The only control of a small robot sits flush in the crown of its head. Users may push it with 30 N. Depths are below the crown, on the button's axis, in mm.
- Hole in the head: 9.3 across, in a wall 1.8 thick that closes round the button in two halves. The wall's underside curves down, to 2.05 at 7 from the axis.
- Switch: plunger 3.5 across, top at 8.5. It clicks after 0.25 with 2.6 N and would bottom at 0.75. It must never take the 30 N.
- A light return spring, 4.5 across, stands on the switch's body at 10 and is 8.2 long at rest.
- Two round screw wells run back from the joint of the halves, 7 to each side, with their tops at 7.07. They can take load.
- Circuit board from 13.5 to 14.5, with slots 4.6 x 2.2, centred 6.14 in front and behind.
- The button must stay on the board, against its spring, until the head is closed.
- Room: 8 round the axis. 50,000 a year.

The cap must match a glossy head, so it is polished ABS, 9 mm across with 0.15 mm of play a side. One moulding does the rest. Under the 1.8 mm cap, a solid 2.8 mm stem would leave a sink mark in the polish, and a cross of 1 mm ribs would still be 1.4 mm thick where they meet. So the stem is a tube with a 1.2 mm bore up to the cap and 0.25 mm rounds at its root. Its wall is 0.8 mm, 44% of the cap's thickness, where the usual limit is 60%.

A 14 mm flange under the wall keeps it captive. From the flange a skirt reaches down to 6.12 mm, which is 0.95 mm above the screw wells. The stem, 2.8 mm across, ends 0.4 mm above the plunger. So the button moves 0.4 mm freely, clicks at 0.65 mm and lands on the wells at 0.95 mm. The switch has then used 0.55 of its 0.75 mm, and any harder push in the middle goes into the head.

The spring fits round the stem and bears under the cap. Two legs go through the board's slots and hook beneath it by about 0.45 mm. Each leg is 1.1 mm thick and 8.5 mm long, so snapping in strains it by 1.5 × 1.1 × 0.45/8.5² = 1%, which ABS bears for the few times it is fitted.

The part in CadQuery (millimetres):

```python
"""Button. Its origin is on the crown, Z up. The board's and the screws' heights below count from the head's centre, 24 under the crown."""

import math
import cadquery as cq

HEAD = (30, 24, 23.5)  # half width, crown, chin
WALL = 1.8
DRAFT = 1
RIB_DRAFT = 0.6
SLIP = 0.15
BUTTON_D, BUTTON_FLANGE_D, BUTTON_FLANGE_T, BUTTON_STEM_D = 9, 14, 1.2, 2.8
BUTTON_STEM_BORE = 1.2  # leaves the stem a thin wall, so that the polished cap doesn't sink over it
BUTTON_GAP, BUTTON_OVERTRAVEL = 0.4, 0.3  # play over the switch; the way after its click until the skirt lands on the upper screw wells
LEG_Y = 7
LEG_W = 2.4
LEG_T = 1.1
HOOK = 0.6
HOOK_H = 1.5
WELL_D = 5.8
UPPER_SCREW = (7, 14)
BOARD_T = 1
BOARD_TOP_Z = 10.5
BOARD_Z = BOARD_TOP_Z - BOARD_T  # the board's underside, where the legs hook
SWITCH_H = 5
SWITCH_CLICK = 0.25
BUTTON_STROKE = round(BUTTON_GAP + SWITCH_CLICK + BUTTON_OVERTRAVEL, 2)  # the shell stops the button before the switch would bottom


def lean(length, angle=RIB_DRAFT):
    """What a face with draft gains over that length."""
    return abs(length) * math.tan(math.radians(angle))


def root_circles(body):
    """The circles on the cap's underside, from the smallest to the largest."""
    return (
        body.edges("%CIRCLE")
        .filter(lambda e: abs(e.Center().z + WALL) < 0.01)
        .sort(lambda e: e.radius())
    )


BUTTON_FLANGE_Z, BUTTON_STEM_Z = -WALL - 0.3, BOARD_TOP_Z + SWITCH_H + BUTTON_GAP - HEAD[1]  # from the crown
BUTTON_SKIRT_Z = UPPER_SCREW[1] + WELL_D / 2 + lean(WELL_D / 2) + BUTTON_STROKE - HEAD[1]
HOOK_Z = BOARD_Z - SLIP - HEAD[1]

cap, stem, bore, low = BUTTON_D / 2, BUTTON_STEM_D / 2, BUTTON_STEM_BORE / 2, BUTTON_FLANGE_Z - BUTTON_FLANGE_T
skirt, slope = BUTTON_FLANGE_D / 2, lean(BUTTON_SKIRT_Z - BUTTON_FLANGE_Z, DRAFT)
shank = LEG_Y + lean(HOOK_Z - BUTTON_SKIRT_Z)

# flange, skirt, stem and legs
button = (
    cq.Workplane("XZ")
    .polyline([
        (0, 0), (cap, 0), (cap, BUTTON_FLANGE_Z), (skirt, BUTTON_FLANGE_Z),
        (skirt + slope, BUTTON_SKIRT_Z), (skirt + slope - BUTTON_FLANGE_T, BUTTON_SKIRT_Z),
        (skirt - BUTTON_FLANGE_T, low), (cap - 1.1, low), (cap - 1.2, -WALL),
        (stem, -WALL), (stem - lean(BUTTON_STEM_Z, DRAFT), BUTTON_STEM_Z + 0.3), (stem - 0.45, BUTTON_STEM_Z),
        (bore + lean(BUTTON_STEM_Z + WALL), BUTTON_STEM_Z), (bore, -WALL), (0, -WALL),
    ])
    .close()
    .revolve(360, (0, 0), (0, 1))
    .faces(">Z").edges().fillet(0.3)
)
button = root_circles(button)[-1].fillet(0.5)
button = root_circles(button)[:2].fillet(0.25)  # the stem's root, inside and out

# the hooks keep it on the board, against its spring, until the shells close
leg = (
    cq.Workplane("YZ")
    .polyline([
        (LEG_Y - LEG_T, BUTTON_SKIRT_Z), (LEG_Y, BUTTON_SKIRT_Z), (shank, HOOK_Z), (shank + HOOK, HOOK_Z),
        (shank + HOOK, HOOK_Z - 0.3), (shank - 0.3, HOOK_Z - HOOK_H), (shank - LEG_T + 0.05, HOOK_Z - HOOK_H),
    ])
    .close()
    .extrude(LEG_W / 2, both=True)
)

result = button.union(leg).union(leg.mirror("XZ"))
```
